Front housing of a skin camera at the end of a robot arm; 100 a year. z runs along the stem from the arm's flange, y toward the patient.

Root: a disc 64 mm across and 8 high, with three radial M3 threads at z 4.5, at 210, 270 and 330 degrees from x toward y. A 55 mm chassis follows up to z 118, then lenses 40 across up to z 204.

View: centred at z 283, looking along y. Windows 2 mm thick lie flush at y 38: a 53 mm square inside a 74 mm square frame. Behind them lie 0.5 mm films, 74 x 78 overall, and an LED board 72 square, 1.6 thick, with a 56 mm square hole. A bezel, also 2 mm thick and flush, surrounds the frame up to 3 mm from the head's edge; three 2.2 mm tapping screws hold it, at x ±42, z 250 and at x 0, z 325. No LED light may reach the lens directly.

A back cap comes from behind on four screws, at x ±34 and z 283 ±34, and meets you at y −16. It carries the mirror that turns the view into the lens. Beyond z 210 a separate rear shell closes the head from y −4 to −19; slots 7.4 mm wide round the four screws centre it on you. A range sensor, 17 x 32 x 12, faces the patient at z 47, y 43.

The arm's last joint turns it at up to 70 degrees a second, and it may brush a patient.

Stem, head, posts and pockets in one piece would need a mould with many slides. At 100 a year I print it in PA12 powder, then smooth and paint it, matt black inside against stray light.

The wall is 2.5 mm in the head and 2.8 in the stem, and the edge round the face is rounded, as it may touch skin. The stem is 72 mm wide at the root, slips over the disc with 0.15 mm of play, and is held by three countersunk M3 screws. A rib at z 114 to 120 surrounds the chassis with 0.3 mm and steadies the long stem.

In the face, stepped recesses take windows, film and LED board. Between board and lens opening stands a square baffle, 2.6 mm thick, that keeps LED light out of the view. The stem's hollow ends at z 244, which leaves 2.6 mm between it and the LED board's recess; if it ran on to z 246, only 0.6 mm would be left, and under 1 mm over some 40 mm of width.

Beyond z 210 the shell ends at y −4, so the head is open behind for fitting the optics. Four 7 mm posts run on to y −16 with 2.3 mm holes for the cap's screws. The range sensor gets a raised boss with a 17.3 x 32.3 pocket. The boss stands 5 mm nearer the patient than the face, where a sharp rim could scratch, so its front rim has a radius of 1 mm.

The part in CadQuery (millimetres):

```python
"""Head shell."""

import math
import cadquery as cq

HEAD_CENTRE = 283
HEAD_FACE = 38
HEAD_SEAM = -4
HEAD_GASKET = -19
HEAD_WALL = 2.5
HEAD_TAPER = 4.5
HEAD_SPLIT = 210
HEAD_OUTLINE = [(54.5, 0, 280), (50.5, 50.5, 29), (0, 54.5, 280), (-50.5, 50.5, 29), (-54.5, 0, 280), (-50.5, -50.5, 29), (0, -54.5, 280), (50.5, -50.5, 29)]
STEM_ROWS = ((0, 36, -36, 36, 2), (40, 36, -36, 36, 2), (120, 35, -35, 35, 2), (185, 35, -31, 34, 2.1), (212, 37, -26, 34.5, 2.3), (230, 40, -19, 35, 2.6), (250, 44, -14, 35, 3))  # z, half width, back, front, fullness
BEZEL_BORDER = 3
GLAZING = 2
HEAD_WINDOW = 53
BEZEL_SCREWS = ((42, -33), (-42, -33), (0, 42))
LED_FLOOR = 32
LED_BOARD = 72
LED_BOARD_WINDOW = 56
LED_SQUARE = 64
CAP_SCREWS = [(x, z) for x in (-34, 34) for z in (-34, 34)]
CAP_POSTS_END = -16
RANGER_AT, RANGER_TOP, RANGER, RANGER_BOSS = 47, 43, (17, 32, 12), (21, 46)
RANGER_DRAFT, RANGER_SEAM, RANGER_BLEND, SEAM = 20, 4.5, 5, 0.5
ADAPTER, ADAPTER_THICK, STEM_SCREW_ANGLES = 32, 8, (210, 270, 330)
CHASSIS = 27.5
CHASSIS_END = 115
FILM = 0.5
POLARISER = (74, 78)
CLEAR = {3: 3.4}
PILOT = {2.2: 1.7, 2.9: 2.3}
HEADS = {"ISO10642": {3: (6.72, 1.86)}}  # across, high
SUNK = 0.2  # a countersunk head lies this far under a round face


def polar(radius, angle):
    return radius * math.cos(math.radians(angle)), radius * math.sin(math.radians(angle))


def circle_of(radius, count, start=0):
    return [polar(radius, start + 360 * k / count) for k in range(count)]


def outline(sketch, corners, inset=0.0):
    """A closed wire on the workplane, inside corners (x, y, radius) that run anticlockwise, set in by inset."""
    for k, (x, y, radius) in enumerate(corners):
        before, after = corners[k - 1], corners[(k + 1) % len(corners)]
        into = (cq.Vector(x, y) - cq.Vector(before[:2])).normalized()
        away = (cq.Vector(after[:2]) - cq.Vector(x, y)).normalized()
        turn = math.atan2(into.cross(away).z, into.dot(away))
        inward = cq.Vector(-into.y - away.y, into.x + away.x).normalized()
        tip = cq.Vector(x, y) + inward * (inset / math.cos(turn / 2))
        radius -= inset
        tangent = radius * math.tan(turn / 2)
        start, end = tip - into * tangent, tip + away * tangent
        middle = tip + inward * (radius / math.cos(turn / 2) - radius)
        sketch = sketch.lineTo(start.x, start.y) if k else sketch.moveTo(start.x, start.y)
        sketch = sketch.threePointArc(middle, end)
    return sketch.close()


def between(rows, at):
    """The row at `at`, on curves through the rows that never overshoot them."""
    at = min(max(at, rows[0][0]), rows[-1][0])
    k = min(sum(row[0] <= at for row in rows), len(rows) - 1) - 1
    span = rows[k + 1][0] - rows[k][0]
    t = (at - rows[k][0]) / span
    rate = lambda i, column: (rows[i + 1][column] - rows[i][column]) / (rows[i + 1][0] - rows[i][0])

    def slope(i, column):
        a, b = rate(max(i - 1, 0), column), rate(min(i, len(rows) - 2), column)
        return 2 * a * b / (a + b) if a * b > 0 else 0

    return [(1 + 2 * t) * (1 - t) ** 2 * rows[k][c] + t * (1 - t) ** 2 * span * slope(k, c) + t * t * (3 - 2 * t) * rows[k + 1][c] + t * t * (t - 1) * span * slope(k + 1, c)
            for c in range(1, len(rows[0]))]


def closed_curve(points):
    """A smooth closed curve through the points, in four quarters. They meet with a kink too small to see, which keeps a loft from twisting."""
    count = len(points) // 4
    edges = []
    for first in range(0, len(points), count):
        at = lambda i: points[(first + i) % len(points)]
        ways = [((at(i + 1) - at(i - 1)) * 8 - at(i + 2) + at(i - 2)) * (1 / 12) + (at(count) - at(0)) * 1e-4 for i in (0, count)]
        edges.append(cq.Edge.makeSpline([at(i) for i in range(count + 1)], tangents=ways, parameters=[float(i) for i in range(count + 1)], scale=False))
    return cq.Wire.assembleEdges(edges)


def oval(half, top, bottom, full, z):
    """A section at height z: half wide in x, from bottom to top in y; full is 2 for an ellipse and more for a squarer shape."""
    swell = lambda v: math.copysign(abs(v) ** (2 / full), round(v, 9))
    return closed_curve([cq.Vector(half * swell(c), (top + bottom) / 2 + (top - bottom) / 2 * swell(s), z) for c, s in circle_of(1, 24)])


def rectangle(wide, long, radius):
    x, y = wide / 2, long / 2
    return [(x, -y, radius), (x, y, radius), (-x, y, radius), (-x, -y, radius)]


def turned(points):
    """A section (r, z) revolved about Z."""
    return cq.Workplane("XZ").polyline(points).close().revolve(360, (0, 0, 0), (0, 1, 0))


def across_head(y):
    """The plane square to the line of sight at y: its x is across the stem, its y along it, and it faces backward."""
    return cq.Workplane("XZ", origin=(0, y, HEAD_CENTRE))


def head_inset(y):
    return (HEAD_FACE - y) * math.tan(math.radians(HEAD_TAPER))


def head_block(front, back, wall=0.0):
    return outline(across_head(front), HEAD_OUTLINE, head_inset(front) + wall).extrude(front - back, taper=HEAD_TAPER)


def stem(wall=0.0):
    rows = [(z, *between(STEM_ROWS, z)) for z in (STEM_ROWS[-1][0] * k / 25 for k in range(26))]
    return cq.Workplane(obj=cq.Solid.makeLoft([oval(half - wall, front - wall, back + wall, full, z) for z, half, back, front, full in rows]))


def ranger_section(depth, inset=0.0):
    """The outline of the range sensor's boss, so far under its top."""
    plane = cq.Workplane("XZ", origin=(0, RANGER_TOP - depth, RANGER_AT))
    return outline(plane, rectangle(*RANGER_BOSS, 7), inset - depth * math.tan(math.radians(RANGER_DRAFT)))


def head_hull():
    """Stem and head as one hollow body, open at the back."""
    boss_foot = cq.selectors.BoxSelector((-20, 25, RANGER_AT - 32), (20, RANGER_TOP - RANGER_SEAM, RANGER_AT + 32), boundingbox=True)
    seam = ranger_section(RANGER_SEAM, -1).extrude(SEAM).cut(ranger_section(RANGER_SEAM, SEAM).extrude(SEAM))
    stem_room = (
        cq.Workplane()
        .box(200, LED_FLOOR - HEAD_WALL + 104, STEM_ROWS[-1][0] - 16, centered=False)
        .translate((-100, -100, ADAPTER_THICK + 2))
    )
    return (
        head_block(HEAD_FACE, HEAD_GASKET)
        .faces(">Y").edges().fillet(2)
        .union(stem())
        .union(ranger_section(0).extrude(12, taper=-RANGER_DRAFT))
        .edges(boss_foot).fillet(RANGER_BLEND)
        .faces(">Y").edges().fillet(1)  # the boss's front rim, which may brush a patient
        .cut(seam)
        .cut(head_block(LED_FLOOR - HEAD_WALL, HEAD_GASKET - 1, HEAD_WALL))
        .cut(stem(HEAD_WALL + 0.3).intersect(stem_room))  # ends a wall short of the LED board's recess
        .cut(cq.Workplane().cylinder(2 * ADAPTER_THICK + 5, ADAPTER + 0.15))
    )


glass = HEAD_FACE - GLAZING

behind_seam = cq.Workplane().box(200, 100, 200, centered=False).translate((-100, HEAD_SEAM - 100, HEAD_SPLIT))
shell = head_hull().cut(behind_seam)

# steadies the shell on the chassis
steady = (
    cq.Workplane(origin=(0, 0, CHASSIS_END - 1))
    .circle(STEM_ROWS[2][1] - 1.5)
    .circle(CHASSIS + 0.3)
    .extrude(6)
    .edges("%CIRCLE")
    .chamfer(1)
)
shell = shell.union(steady)

shell = shell.cut(outline(across_head(HEAD_FACE), HEAD_OUTLINE, BEZEL_BORDER - 0.2).extrude(GLAZING))
shell = shell.cut(outline(across_head(glass), rectangle(*POLARISER, 1), -0.2).extrude(FILM))

# room for the LED board, round a baffle
baffle = outline(across_head(glass), rectangle(LED_BOARD_WINDOW - 0.8, LED_BOARD_WINDOW - 0.8, 1)).extrude(glass - LED_FLOOR)
board = outline(across_head(glass), rectangle(LED_BOARD + 0.8, LED_BOARD + 0.8, 1)).extrude(glass - LED_FLOOR)
shell = shell.cut(board.cut(baffle))

# the camera's window, and the way for the LED board's plug
window_depth = glass - LED_FLOOR + 2 * HEAD_WALL
window = outline(across_head(glass), rectangle(HEAD_WINDOW - 3, HEAD_WINDOW - 3, 1)).extrude(window_depth)
plug = across_head(glass).center(0, -LED_SQUARE / 2).rect(18, (LED_BOARD - LED_BOARD_WINDOW) / 2).extrude(window_depth)
shell = shell.cut(window).cut(plug)

posts = across_head(LED_FLOOR - 1).pushPoints(CAP_SCREWS).circle(3.5).extrude(LED_FLOOR - 1 - CAP_POSTS_END)
shell = shell.union(posts)

# cap screws
pilot = PILOT[2.9]
cap_hole = turned([(0, 0.5), (pilot / 2, 0.5), (pilot / 2, -10), (0, -10 - 0.3 * pilot)]).rotate((0, 0, 0), (1, 0, 0), 90)
for x, z in CAP_SCREWS:
    shell = shell.cut(cap_hole.translate((x, CAP_POSTS_END, HEAD_CENTRE + z)))

# bezel screws
shell = shell.cut(across_head(glass + 0.5).pushPoints(BEZEL_SCREWS).circle(PILOT[2.2] / 2).extrude(8))

# stem screws
clear, sink = CLEAR[3], HEADS["ISO10642"][3][0] + 2 * SUNK
stem_hole = (
    turned([(0, 0.5), (sink / 2 + 0.5, 0.5), (clear / 2, (clear - sink) / 2), (clear / 2, -4.5), (0, -4.5)])
    .rotate((0, 0, 0), (0, 1, 0), 90)
    .translate((STEM_ROWS[0][1], 0, ADAPTER_THICK / 2 + 0.5))
)
for angle in STEM_SCREW_ANGLES:
    shell = shell.cut(stem_hole.rotate((0, 0, 0), (0, 0, 1), angle))

ranger_plane = cq.Workplane("XZ", origin=(0, RANGER_TOP, RANGER_AT))
shell = shell.cut(outline(ranger_plane, rectangle(RANGER[0] + 0.3, RANGER[1] + 0.3, 5.15)).extrude(RANGER[2] + 1))

result = shell
```
